Design the rope drum that swings the right arm's shoulder. All depths are from the gearhead's face. The shaft is 12 mm thick and 24 mm long, with a flat 5 mm from its axis. A ball bearing, 15 × 24 × 5, sits at 28 to 33 mm and takes the side pull; above it there is a 28 mm bore to work in. A 1.19 mm steel rope leaves at 42 mm with the shoulder midway, wound right-handed, and pulls a sector of 63 mm radius through 90°. The rope ends in a swaged stop, 3 mm thick and 5 mm long. The loop's other run, 2.5 mm deeper, sits on a separate collar, made to match your winding, which fills 43 to 57.5 mm and clamps on an 8 mm stub of yours.

Rated torque is 2.2 N m, of which gearhead and ropes pass on 0.75; the shoulder wants 15 N m or more. The brake slips at 3.7 N m, and the two runs pull 460 N together. Seven a year.

Torque sets the drum. With the rope on a 6.1 mm radius the shoulder gets 2.2 × 0.75 × 63 / 6.1 = 17 N m, so the winding's root is 11 mm. That is only 9 rope diameters, and the rope will wear here first.

I turn it from C45 and blacken it. A 20 mm hub takes the gear shaft, with an M4 set screw on the flat. A 15 mm journal fills the bearing, and the winding follows directly, to keep the overhang short: at the far end of the swing, where the runs have walked 1.8 mm outward, 460 N × 11.6 mm on the 10.8 mm neck is about 43 MPa. The stub sees 37 MPa in torsion when the brake slips.

The rope lies in a helical bed of 1.4 mm pitch, 0.45 mm deep, with flat crests, so neighbouring turns don't rub. It ends in a 1.5 mm cross hole at 38.5 mm, two and a half turns before it leaves in mid-swing. The hole opens to 3.2 mm for the swaged stop, and this room is 6 mm deep from the crests. At 5 mm the stop's end would stand 0.4 mm above the bed's floor, just where the rope's first half turn crosses it; at 6 mm it lies 0.6 mm below.

CAD program (CadQuery, mm):

```python
"""Shoulder capstan."""

import math
import cadquery as cq

THICK = 1.19  # 7 x 19 stainless rope
ROPE_ENDS = {THICK: (1.5, 3.2, 6)}  # a rope's hole, and the width and depth of the room for its swaged stop
PRESS = 0.02
LARGE_STEADY = (15, 24, 5, 26, 1.1)
LARGE = dict(shaft=12, out=24)
SHOULDER_CAPSTAN = dict(hub=20, bearing=LARGE_STEADY, steady=28, drum=11, rope=THICK, pitch=1.4, bed=(0.7, 0.45), anchor=38.5, seam=43, end=57.5, set=4, set_at=16)
RUN_OUT = 1.5
BED_FLANK = 30
HUB_START, STUB_D = 3, 8


def turn(profile):
    """Revolves (diameter, z) corners about z."""
    return cq.Workplane("XZ").polyline([(d / 2, z) for d, z in profile]).close().revolve(360, (0, 0, 0), (0, 1, 0))


def rope_end(body, mouth, rope, depth):
    """A rope's hole; its swaged stop lies sunk at the mouth, so far that the fine drill cuts five diameters at most."""
    hole, wide, least = ROPE_ENDS[rope]
    deep = max(least, depth - 5 * hole)
    fine = cq.Workplane("XZ", origin=mouth).circle(hole / 2).extrude(depth)
    # a blind hole that ends in the drill's point
    room = (
        cq.Workplane("XY", origin=mouth)
        .polyline([(0, 0), (wide / 2, 0), (wide / 2, -deep), (0, -deep - 0.3 * wide)])
        .close()
        .revolve(360, (0, 0, 0), (0, 1, 0))
    )
    return body.cut(fine).cut(room)


def rope_bed(body, c, end, seam):
    """A helix from the middle of the run-out to past the seam. Its floor and both flanks touch the rope, and its crests are flat; a round bed needs a form tool"""
    (floor, deep), root, pitch = c["bed"], c["drum"] / 2, c["pitch"]
    over, first = deep + 0.03, end + RUN_OUT / 2 - pitch
    mouth = floor / 2 + over * math.tan(math.radians(BED_FLANK))
    one_turn = (
        cq.Workplane("XZ")
        .polyline([(root, -floor / 2), (root + over, -mouth), (root + over, mouth), (root, floor / 2)])
        .close()
        .sweep(cq.Wire.makeHelix(pitch, pitch, root), isFrenet=True)
        .val()
    )
    turns = [cq.Location((0, 0, first - k * pitch)) for k in range(math.ceil((end - seam + RUN_OUT) / pitch))]
    for every_other in (turns[::2], turns[1::2]):
        body = body.cut(cq.Compound.makeCompound([one_turn.moved(place) for place in every_other]))
    return body


c = SHOULDER_CAPSTAN
size = LARGE

bore, floor, stub, journal, neck = size["shaft"], -size["out"] - 0.5, STUB_D - PRESS, c["bearing"][0] - PRESS, c["drum"] - 0.2
crest = c["drum"] + 2 * c["bed"][1]
hub_end, top, seam = 0.5 - c["steady"], -c["steady"] - c["bearing"][2] - 0.5 - RUN_OUT, -c["seam"]
drum = [(journal, top + RUN_OUT + 0.4), (journal - 0.8, top + RUN_OUT), (neck, top + RUN_OUT), (neck, top), (crest, top), (crest, seam)]
tail = [(stub, seam), (stub, 0.5 - c["end"]), (stub - 1, -c["end"]), (0, -c["end"])]

part = turn([(0, floor), (bore, floor), (bore, -HUB_START - 0.3), (bore + 0.6, -HUB_START), (c["hub"] - 1, -HUB_START), (c["hub"], -HUB_START - 0.5), (c["hub"], hub_end), (journal, hub_end), *drum, *tail])
part = rope_bed(part, c, top, seam)
part = part.cut(cq.Workplane("XZ", origin=(0, 0, -c["set_at"])).circle(c["set"] / 2).extrude(-c["hub"]))  # set screw on the shaft's flat
part = rope_end(part, (0, crest / 2, -c["anchor"]), c["rope"], crest)

result = part
```
